A servo's electronics need a closed floor that can be removed with a screwdriver. Measure from the outer bottom face, z = 0, and the case's centre, in mm.

- The case wall above starts at z = 6.4: 40.5 × 20.2 outside, with a 0.55 rim round a rebate 0.8 deep. In the middle of the +x end the rim is cut away 5.6 wide, up to z = 7.2, for the lead seal.
- Circuit board: 36 × 16.8 × 1, underside at z = 2.7, x from -18.5 to 17.5. Its corners are cut away to radius 2.3 about the screws. Its parts need at least 1 free beneath it.
- Four screws at (±17.75, ±7.75): 2 diameter, heads 3.5 × 1.3, seated at z = 1.8. Heads must not stand out.
- A rubber lead seal passes through the +x end, centred at z = 5.75. Its neck is 5.6 wide and needs an opening 2.9 high.
- Dry, dusty use.
- Quantity: 100,000 a year.

A tray with a locating lip, ledges and screw recesses is a simple two-part mould, and 100,000 a year justifies it. I use PA6-GF30, which stays stiff under the screw heads.

The lip rises 0.8 mm into the wall above with 0.1 mm play, making a stepped joint against dust. Corner ledges support the board at z = 2.7. With a 1.2 mm floor, 1.5 mm remains beneath the board for its parts, or 1.2 mm over a small raised disc in the middle.

The screw recesses are 1.8 mm deep and open to the corners, so the 1.3 mm heads lie 0.5 mm below the face. The lead notch is open at the top: the seal drops in and the case wall closes over it.

The gate sits in a 0.5 mm dimple at the centre. Its stub is as high as the dimple is deep, so it must be trimmed level with the face or lower. The raised disc keeps the floor 1 mm thick behind the dimple. The lowest 3 mm tapers inward and its edge is rounded.

CAD program (CadQuery, mm):

```python
"""Bottom cover."""

import math
import cadquery as cq

LENGTH, WIDTH, CORNER_R = 40.5, 20.2, 0.4
BAND_Z = 6.4
DRAFT = 0.6
WALL, ROOT_R = 1.2, 0.3  # the floor, and the radius where the walls meet it
SCREW_X = 17.75
SCREW_Y = 7.75
SCREW_HOLE = 2.2
POST_R = 2.1  # corner posts round the case screws
RIM, REBATE, REBATE_R, SPIGOT_PLAY, SPIGOT_T = 0.55, 0.8, 1.25, 0.1, 0.65  # stepped joint with the case wall above
JOINT_WALL = RIM + SPIGOT_PLAY + SPIGOT_T
TAPER_H, TAPER_IN, TAPER_R, BLEND_R = 3, 0.9, 0.9, 0.4  # the corners grow rounder toward the bottom, whose edge is blended
RECESS_R, RECESS_H = 2.45, 1.8
DIMPLE_D, DIMPLE_H, GATE_D = 2.6, 0.5, 1
LEDGE_R, BOARD_Z = 3.4, 2.7  # the ledges that carry the board
LEAD_Z = 5.75
NOTCH_W = 5.6
NOTCH_H = 2.9
CORNERS = [(sx, sy) for sx in (-1, 1) for sy in (-1, 1)]
SCREWS = [(sx * SCREW_X, sy * SCREW_Y) for sx, sy in CORNERS]


def level(z, facing=1):
    """A workplane at height z, facing up (1) or down (-1)."""
    return cq.Workplane(cq.Plane(origin=(0, 0, z), xDir=(1, 0, 0), normal=(0, 0, facing)))


def lean(height):
    """How far a drafted wall moves in over that height."""
    return height * math.tan(math.radians(DRAFT))


def outline(inset=0.0, radius=CORNER_R):
    """The case's plan, drawn in by inset all round."""
    return cq.Sketch().rect(LENGTH - 2 * inset, WIDTH - 2 * inset).vertices().fillet(radius)


def patches(radius):
    """Centres of four 10 mm squares, each reaching radius inward of a case screw."""
    return [(sx * (SCREW_X + 5 - radius), sy * (SCREW_Y + 5 - radius)) for sx, sy in CORNERS]


def corners(radius):
    """Four patches, each round about a case screw and open to its corner."""
    return cq.Sketch().push(patches(radius)).rect(10, 10).reset().vertices().fillet(radius)


def room(wall, post_r):
    """The plan of the room inside a wall and four corner posts."""
    return (
        cq.Sketch()
        .rect(LENGTH - 2 * wall, WIDTH - 2 * wall)
        .push(patches(post_r))
        .rect(10, 10, mode="s")
        .reset()
        .vertices("not (>X or <X or >Y or <Y)")
        .fillet(post_r)
        .reset()
        .vertices(">X or <X or >Y or <Y")
        .fillet(1.5 * ROOT_R)
        .reset()
    )


top = BAND_Z + REBATE

cover = (
    cq.Workplane("XY")
    .placeSketch(
        outline(TAPER_IN, TAPER_R),
        outline(lean(BAND_Z - TAPER_H), TAPER_R).moved(cq.Location(cq.Vector(0, 0, TAPER_H))),
        outline().moved(cq.Location(cq.Vector(0, 0, BAND_Z))),
    )
    .loft(ruled=True)
    .faces("<Z")
    .edges()
    .fillet(BLEND_R)
)

# the lip that enters the case wall above
lip = level(BAND_Z).placeSketch(outline(RIM + SPIGOT_PLAY, REBATE_R)).extrude(REBATE, taper=5)
cover = cover.union(lip)

# the room above the board, and the drafted pocket below it with the edges of its floor rounded
upper = level(top, -1).placeSketch(room(JOINT_WALL, POST_R)).extrude(top - BOARD_Z, taper=DRAFT)
pocket = (
    level(BOARD_Z, -1)
    .placeSketch(room(JOINT_WALL + 0.1, LEDGE_R))
    .extrude(BOARD_Z - WALL, taper=1)
    .faces("<Z")
    .edges()
    .fillet(ROOT_R)
)
cover = cover.cut(upper).cut(pocket)

# screw recesses and holes
cover = cover.cut(level(0).placeSketch(corners(RECESS_R)).extrude(RECESS_H, taper=2))
cover = cover.cut(level(0).pushPoints(SCREWS).circle(SCREW_HOLE / 2).extrude(top))

# notch for the lead
notch = cq.Workplane("XY").box(3, NOTCH_W, NOTCH_H).translate((LENGTH / 2 - 0.5, 0, LEAD_Z))
cover = cover.cut(notch)

# leaves 1 mm of floor behind the dimple
cover = cover.union(level(WALL).circle(DIMPLE_D / 2 + 1).extrude(0.3, taper=45))
cover = cover.cut(level(0).circle(DIMPLE_D / 2).extrude(DIMPLE_H, taper=15))
# the gate's pip, trimmed level with the face
cover = cover.union(level(0).circle(GATE_D / 2).extrude(DIMPLE_H, taper=-2))

result = cover
```
